An adjustable wrench needs its moving jaw, 50,000 a year.

- Datum: its own face y = 0 and the frame's rails x = 0; the nut is on the +y side, the handle toward +x.
- Guide in the frame: 11 mm bore along y, axis x = 11.5, open to the mouth through a 7.5 mm slot.
- Fixed jaw: 33.5 mm deep, 12 mm thick at the tip, cheeks tapering 6° a side. Its root fills the corner from x = -3.5 on the face to y = -6.1 on the rails, with 4.5 mm radii where it meets them. A 7.5 mm notch behind its face slopes back at 30° from x = -12.5.
- Worm: axis x = 22.5, 17.5 mm across, 10.5 at the root, 5 mm lead, single start, right hand, 14.5° flanks, groove 2 mm wide at its root. Shut, it spans y = -41.5 to -24.7, with a thread centred at y = -32.
- Travel 37.8 mm, then a positive stop against the thread's end.
- Load: 26 kN on the face, up to 30 mm in front of the rails.
- Scale zero on one cheek: y = -14.5.
- Outdoors, oiled.

The load acts up to 30 mm in front of the rails and the worm holds 15 mm behind them, so the piece must resist tipping as well as thrust. I forge it in 42CrMo4, broach the slide and rack, harden it to 48 HRC, then grind and plate it. Within four hours of plating it is baked overnight at 200 °C, because steel this hard takes up hydrogen in the bath and could later crack under load.

- **Slide:** a 10.85 mm bar on a 7.35 mm web, 0.15 mm under the guide to leave room for plating. The bar is 55 mm long and runs 20.5 mm past the face, which spreads the tipping reactions.
- **Shoulders:** 0.08 mm off the rails. The bar's back is relieved by 0.2 mm, so the shoulders land before the rack's crests touch the bore.
- **Web:** its edge slopes at 30° to enter the notch, and meets the face in a 7 mm radius because this root is highly stressed.
- **Cut corner:** it clears the fixed jaw's root when shut.
- **Rack:** nine gaps from y = -32, leaning at the worm's 6.3°. The bar beyond the ninth is left solid, and the thread's end stops against it.

The model, in FreeCAD:

```python
"""Sliding jaw."""

from math import atan, copysign, degrees, pi, radians, sin, sqrt, tan
import FreeCAD as App
import Part
from FreeCAD import Vector

DRAFT = 7
RIM_R = 1
STOCK = 2.5  # at the parting, on the edges that are milled
CHEEK_STOCK = 0.3  # ground off each coined cheek after hardening
HEAD_T, RAIL_T, CHEEK_TAPER, CROWN_R = 20, 19, 6, 60  # thicknesses
JAW_DEPTH = 33.5
ROOT_ANGLE = 30
SCALE_Y, TICK_DEPTH, INDEX_L = -14.5, 0.2, 3.5
GUIDE_X = 11.5
GUIDE_D = 11
SLOT_W = 7.5
GUIDE_PLAY, RAIL_PLAY = 0.15, 0.08
CREST_RELIEF = 0.2  # off the back of the bar, so that the shoulders land on the rails before the rack touches the bore
BAR_D, WEB_T = GUIDE_D - GUIDE_PLAY, SLOT_W - GUIDE_PLAY
BAR_Y0, BAR_Y1, NOSE_R = -34.5, 20.5, 7
HEEL_Y, CORNER_X, CORNER_Y = -24, -5.5, -10
WEB_X, WEB_ROOT_R = -7, 7  # where the web's edge runs into the jaw face
STEP_R, UNDERCUT_R = 1, 0.5  # between the web and the cut corner, and between the web and the shoulder
LEAD, FLANK = 5, 14.5
WORM_X, WORM_D, WORM_ROOT_D, GROOVE_W, PITCH_R = 22.5, 17.5, 10.5, 2, 7.25
RACK_Y, RACK_GAPS = -32, 9  # the thread's square end meets the uncut bar beyond the last gap and stops the opening
BACKLASH, TIP_CLEARANCE, RACK_ROOT_R = 0.15, 0.25, 0.4
LEAD_ANGLE = degrees(atan(LEAD / (2 * pi * PITCH_R)))

ORIGIN, X_AXIS, Y_AXIS, Z_AXIS = Vector(0, 0, 0), Vector(1, 0, 0), Vector(0, 1, 0), Vector(0, 0, 1)


def slope(angle):
    return tan(radians(angle))


def cheek_z(x):
    return RAIL_T / 2 + x * slope(CHEEK_TAPER)


JAW_OUTLINE = [
    (-JAW_DEPTH, STOCK, 2), (-JAW_DEPTH, -2, 3), (-20.5, -15, 70), (1, HEEL_Y, 5), (6.5, BAR_Y0, 3),
    (18.5, RACK_Y + 1, 3), (18.5, BAR_Y1, NOSE_R), (2, BAR_Y1, 3), (-8.5, STOCK, 5)]
JAW_FACE = [(-42, 0, 0), (WEB_X, 0, WEB_ROOT_R), (WEB_X + 27 * slope(ROOT_ANGLE), 27, 0)]
CUT_CORNER = [(CORNER_X * (1 - y / CORNER_Y), y, 0) for y in (CORNER_Y - 2, 4)]
FACE_END = [(-12, 0, 0), (CORNER_X - 1, 0, 0), (-1, -1, 0)]  # falls away to clear the fixed jaw's root


def outline_edges(corners):
    """The lines and arcs of an outline from its corners: x, y, radius."""
    points = [Vector(x, y, 0) for x, y, _ in corners]
    bends = []
    for i, (_, _, r) in enumerate(corners):
        p = points[i]
        if not r:
            bends.append([p])
            continue
        a = (points[i - 1] - p).normalize()
        b = (points[(i + 1) % len(points)] - p).normalize()
        half = a.getAngle(b) / 2
        middle = (a + b).normalize() * (r / sin(half) - r)
        bends.append([p + a * (r / tan(half)), p + middle, p + b * (r / tan(half))])
    edges = []
    for i, bend in enumerate(bends):
        if len(bend) == 3:
            edges.append(Part.Arc(*bend).toShape())
        edges.append(Part.LineSegment(bend[-1], bends[(i + 1) % len(bends)][0]).toShape())
    return edges


def rounded(corners):
    """A face from its corners: x, y, radius."""
    return Part.Face(Part.Wire(outline_edges(corners)))


def inset(corners, distance):
    """The corners of a counterclockwise outline, moved inwards."""
    points = [Vector(x, y, 0) for x, y, _ in corners]
    moved = []
    for i, (x, y, r) in enumerate(corners):
        u = (points[i] - points[i - 1]).normalize()
        v = (points[(i + 1) % len(points)] - points[i]).normalize()
        k = distance / (1 + u.dot(v))
        turn = u.x * v.y - u.y * v.x
        moved.append((x - k * (u.y + v.y), y + k * (u.x + v.x), r - copysign(distance, turn)))
    return moved


def drafted(corners, height):
    """A solid that stands on the XY plane and narrows upwards by the draft."""
    bottom = outline_edges(corners)
    top = [e.translated(Vector(0, 0, height)) for e in outline_edges(inset(corners, height * slope(DRAFT)))]
    faces = [Part.Face(Part.Wire(bottom)), Part.Face(Part.Wire(top))]
    for low, high in zip(bottom, top):
        a, b = [v.Point for v in low.Vertexes]
        c, d = [v.Point for v in high.Vertexes]
        if isinstance(low.Curve, Part.Circle):
            angle = degrees(low.LastParameter - low.FirstParameter)
            faces.append(Part.makeLine(a, c).revolve(low.Curve.Center, low.Curve.Axis, angle))
        else:
            faces.append(Part.Face(Part.makePolygon([a, b, d, c, a])))
    return Part.Solid(Part.Shell(faces))


def along_slide(section):
    """A section drawn in x and z, extruded along the slide."""
    return section.rotated(ORIGIN, X_AXIS, 90).translated(Vector(0, -50, 0)).extrude(Vector(0, 100, 0))


def tick(y, x0, x1):
    """A V-groove in the tapered cheek."""
    x, side = (x0 + x1) / 2, TICK_DEPTH * 2 ** 0.5
    return (
        Part.makeBox(x1 - x0, side, side, Vector((x0 - x1) / 2, -side / 2, -side / 2))
        .rotated(ORIGIN, X_AXIS, 45)
        .rotated(ORIGIN, Y_AXIS, -CHEEK_TAPER)
        .translated(Vector(x, y, cheek_z(x)))
    )


def cheek(stock):
    """The side view of the cheek, from its crown to beyond the jaws' tips."""
    return [((HEAD_T - RAIL_T) / 2 / slope(CHEEK_TAPER), HEAD_T / 2 + stock, CROWN_R), (-50, cheek_z(-50) + stock, 0)]


def ground_head():
    """The room between the two ground cheeks."""
    side = [(300, HEAD_T / 2, 0), *cheek(0)]
    return along_slide(rounded(side + [(x, -z, r) for x, z, r in side[::-1]]))


def jaw_forging():
    pad = BAR_D / 2 + 1
    side_view = [(-50, 0, 0), (30, 0, 0), (30, pad, 0), (5, pad, 3), (2, cheek_z(2) + CHEEK_STOCK, 2), cheek(CHEEK_STOCK)[-1]]
    half = drafted(JAW_OUTLINE, HEAD_T / 2 + 0.5).common(along_slide(rounded(side_view)))
    # The edges between the drafted sides and the upper faces, without those that cross the top
    rim = [
        e for e in half.Edges
        if e.CenterOfMass.z > 5.5 and not (e.BoundBox.XLength < 0.01 and abs(e.CenterOfMass.x) < 10)
    ]
    half = half.makeFillet(RIM_R, rim)
    return half.fuse(half.mirror(ORIGIN, Z_AXIS))


def slide_waste():
    """What is cut away on both sides to leave the shoulders, the web and the bar."""
    r, x = BAR_D / 2, GUIDE_X - CREST_RELIEF / 2
    z = sqrt(r ** 2 - (CREST_RELIEF / 2) ** 2)
    upper, lower = Vector(x, z, 0), Vector(x, -z, 0)
    front = Part.Arc(upper, Vector(GUIDE_X - r, 0, 0), lower).toShape()
    back = Part.Arc(lower, Vector(GUIDE_X - CREST_RELIEF + r, 0, 0), upper).toShape()
    bar = along_slide(Part.Face(Part.Wire([front, back])))
    web = Part.makeBox(GUIDE_X + 1, 100, WEB_T, Vector(-1, -50, -WEB_T / 2))
    undercuts = [
        Part.makeCylinder(UNDERCUT_R, 100, Vector(-RAIL_PLAY, -50, side * (WEB_T / 2 + UNDERCUT_R)), Y_AXIS)
        for side in (1, -1)
    ]
    waste = Part.makeBox(20 + RAIL_PLAY, 100, 24, Vector(-RAIL_PLAY, -50, -12))
    return waste.cut(web).cut(bar).multiFuse(undercuts)


def rack_gap():
    """The section of a gap of the rack, measured from the worm's axis: the worm's thread and the backlash."""
    half = lambda r: (LEAD - GROOVE_W + BACKLASH) / 2 - (r - WORM_ROOT_D / 2) * slope(FLANK)
    flank = [(-r, half(r), c) for r, c in ((WORM_ROOT_D / 2, 0), (WORM_D / 2 + TIP_CLEARANCE, RACK_ROOT_R))]
    return rounded(flank + [(x, -y, c) for x, y, c in flank[::-1]])


jaw = jaw_forging().common(ground_head())
jaw = jaw.cut(
    rounded([*JAW_FACE, (-42, 27, 0)])
    .translated(Vector(0, 0, -HEAD_T))
    .extrude(Vector(0, 0, 2 * HEAD_T))
)

# Each side is cut down to the web: along the slide, behind the cut corner and beyond the jaw face
web = Vector(0, 0, WEB_T / 2)
corner = rounded([*CUT_CORNER, *[(5, y, 0) for _, y, _ in CUT_CORNER[::-1]]]).translated(web).extrude(Vector(0, 0, HEAD_T))
step = min(
    [e for e in corner.Edges if e.CenterOfMass.z < WEB_T / 2 + 0.01],
    key=lambda e: e.CenterOfMass.x,
)
corner = corner.makeFillet(STEP_R, [step])
face_end = rounded([*FACE_END, (5, 27, 0), (-12, 27, 0)]).translated(web).extrude(Vector(0, 0, HEAD_T))
side = corner.fuse(face_end)
sides = slide_waste().multiFuse([side, side.mirror(ORIGIN, Z_AXIS)])
jaw = jaw.cut(sides)

# Rack, its teeth leaning at the worm's lead angle
gap = (
    rack_gap()
    .translated(Vector(0, 0, -BAR_D))
    .extrude(Vector(0, 0, 2 * BAR_D))
    .rotated(ORIGIN, X_AXIS, -LEAD_ANGLE)
    .translated(Vector(WORM_X, RACK_Y, 0))
)
for k in range(RACK_GAPS):
    jaw = jaw.cut(gap.translated(Vector(0, k * LEAD, 0)))

# Index mark for the scale
jaw = jaw.cut(tick(SCALE_Y, -INDEX_L, 1))

result = jaw.removeSplitter()
Part.show(result)
```
